Two servo motors on each robot need forced cooling, so we need 600 of these a year: a carrier that holds an axial fan against the motor's side.

The motor offers four bosses tapped M5, at the corners of a rectangle 90 mm across the motor and 154 mm along it. The motor's skin lies 8 mm below the bosses. The fan is 140 mm square, 38 mm deep, weighs 0.48 kg and has a 134 mm bore. Its four M4 holes form a 124 mm square, and its centre goes over the middle of the four bosses. It must come off without taking the carrier off the motor. The motor rides on a turret that starts and stops all day, in splashing water.

The fan's frame is too short to reach the bosses, so a sheet plate bridges them. I laser-cut it from 4 mm S235, bend it and powder-coat it.

The plate is 192 mm wide and 174 mm along the motor, which leaves 10 mm beyond the boss screws. Their heads just clear the fan's frame, by 2.75 mm. A 134 mm hole matches the fan's bore, so the hole itself takes nothing from the air flow. The 8 mm gap behind it does: round the hole's edge it opens π × 134 × 8 = 3,400 mm², a quarter of the hole's 14,100 mm², so the fan moves less than its free flow. The motor's temperature under full load must be measured with this gap before the series is cut; if it runs too hot, spacers on the bosses and longer screws widen the gap.

The fan's M4 threads are tapped into the plate itself. Four millimetres is one thread diameter, ample for half a kilogram, and the fan can be unscrewed from outside while the plate stays. The two edges that run along the motor are bent outward, away from it, to 28 mm. They stiffen the sheet against the fan's shaking and leave the 8 mm air gap at the motor open.

CAD program (FreeCAD, mm):

```python
"""Fan plate. The origin lies on the swivel motor's shaft axis, at its mounting flange, with z along the shaft; the bosses end at x = -96, and the fan lies beyond them, toward -x. On the larger shoulder motor the plate sits 10 mm further out from the shaft and 24 mm further from the flange."""

import FreeCAD as App
import Part
from FreeCAD import Vector


def grid(us, vs):
    return [(u, v) for u in us for v in vs]


CLEARANCE = {3: 3.4, 4: 4.5, 5: 5.5, 6: 6.6, 8: 9, 10: 11, 12: 13.5, 16: 17.5}
SHROUD_HALF = 96
SHROUD_SPAN = (-198, -24)
SHROUD_BOSS = 96
SHROUD_SCREWS = grid((-45, 45), (-188, -34))
FAN_BORE = 134
FAN_MIDDLE = -111
FAN_SHEET = 4
FAN_WING = 28
FAN_SCREWS = grid((-62, 62), (FAN_MIDDLE - 62, FAN_MIDDLE + 62))


def channel(wing, half, radius):
    """A block from the wings' ends to the web, with its two bends rounded."""
    end = -SHROUD_BOSS - FAN_WING
    h0, h1 = SHROUD_SPAN
    block = Part.makeBox(wing, 2 * half, h1 - h0, Vector(end, -half, h0))
    bends = [e for e in block.Edges if abs(e.CenterOfMass.x - end - wing) < 1e-4 and abs(e.CenterOfMass.y) > half - 1e-4]
    return block.makeFillet(radius, bends)


def rods(d, h0, h1, spots):
    return [Part.makeCylinder(d / 2, h1 - h0, Vector(h0, y, z), Vector(1, 0, 0)) for y, z in spots]


back = -SHROUD_BOSS - FAN_SHEET

# The inside radius of the bends is 1.5 thicknesses
plate = channel(FAN_WING, SHROUD_HALF, 2.5 * FAN_SHEET).cut(
    channel(FAN_WING - FAN_SHEET, SHROUD_HALF - FAN_SHEET, 1.5 * FAN_SHEET))

# Rounded corners at the wings' ends
corners = [e for e in plate.Edges
           if abs(e.Length - FAN_SHEET) < 1e-4 and abs(e.CenterOfMass.x + SHROUD_BOSS + FAN_WING) < 1e-4]
plate = plate.makeFillet(6, corners)

# Fan bore, clearance holes for the M5 plate screws and tapped M4 holes for the fan
holes = rods(FAN_BORE, back, -SHROUD_BOSS, [(0, FAN_MIDDLE)])
holes += rods(CLEARANCE[5], back, -SHROUD_BOSS + 0.5, SHROUD_SCREWS)
holes += rods(4, back, -SHROUD_BOSS, FAN_SCREWS)

result = plate.cut(holes)
Part.show(result)
```
